A control cabinet hangs beside a square post on two horizontal bars, one above the other. Design the bar; 50 a year.

- The post is 60 mm square. The bar is welded across its side face.
- Cabinet: 455 mm wide, about 40 kg, with its centre of mass 150 mm out from its back.
- Each bar holds two M8 studs, 95 mm in front of the post's front face and 210 mm behind its rear face. The studs point away from the post.
- The bars are 715 mm apart in height.
- The cabinet's back may stand up to 10 mm from the post. The bar must not show past the cabinet's sides, which lie 45 mm beyond each stud.
- Kitchen air, fat and washing.

Two loads reach each stud: a quarter of the weight, 98 N, and the pull of the overhanging cabinet. That pull is 392 N x 150 / 715 = 82 N on the upper bar, or 41 N a stud.

On the longer overhang of 210 mm a 50 x 8 mm flat bar sees 6 MPa from the weight and 16 MPa from the pull. It gives 0.3 mm outward. The 8 mm also makes a thread one diameter long for M8, and keeps the cabinet within 10 mm of the post.

The bar is 415 mm long, with a through thread 25 mm from each end, so it stays 20 mm inside the cabinet's sides. Both threads lie clear of the post, and a tap can run right through.

It is sawn from 304 flat bar, which welds to the post and needs no coating.

The part in build123d (millimetres):

```python
"""Cabinet bar, drawn standing on its front end, which lies 120 in front of the post's front face; z runs to the rear."""

from build123d import *

CABINET_W = 455
CABINET_BOLT_Y = (45, 410)
CABINET_BAR_T = 8
UP = (0, 0, 1)
RIGHT = (1, 0, 0)
REAR = (0, 1, 0)


def facing(x, y, z, way=UP, across=None):
    """A place whose z axis points that way."""
    return Plane((x, y, z), x_dir=across or (REAR if way[0] else RIGHT), z_dir=way).location


def both(half):
    return -half, half


class Block(BasePartObject):
    """A box between two sizes on each axis."""

    def __init__(self, x, y, z, mode=Mode.ADD):
        x, y, z = sorted(x), sorted(y), sorted(z)
        super().__init__(Solid.make_box(x[1] - x[0], y[1] - y[0], z[1] - z[0], Plane((x[0], y[0], z[0]))), mode=mode)


with BuildPart() as p:
    Block(both(CABINET_BAR_T / 2), both(25), (0, CABINET_W - 40))
    with Locations(*[facing(0, 0, y - 20, RIGHT) for y in CABINET_BOLT_Y]):
        Hole(8 / 2)

result = p.part
```
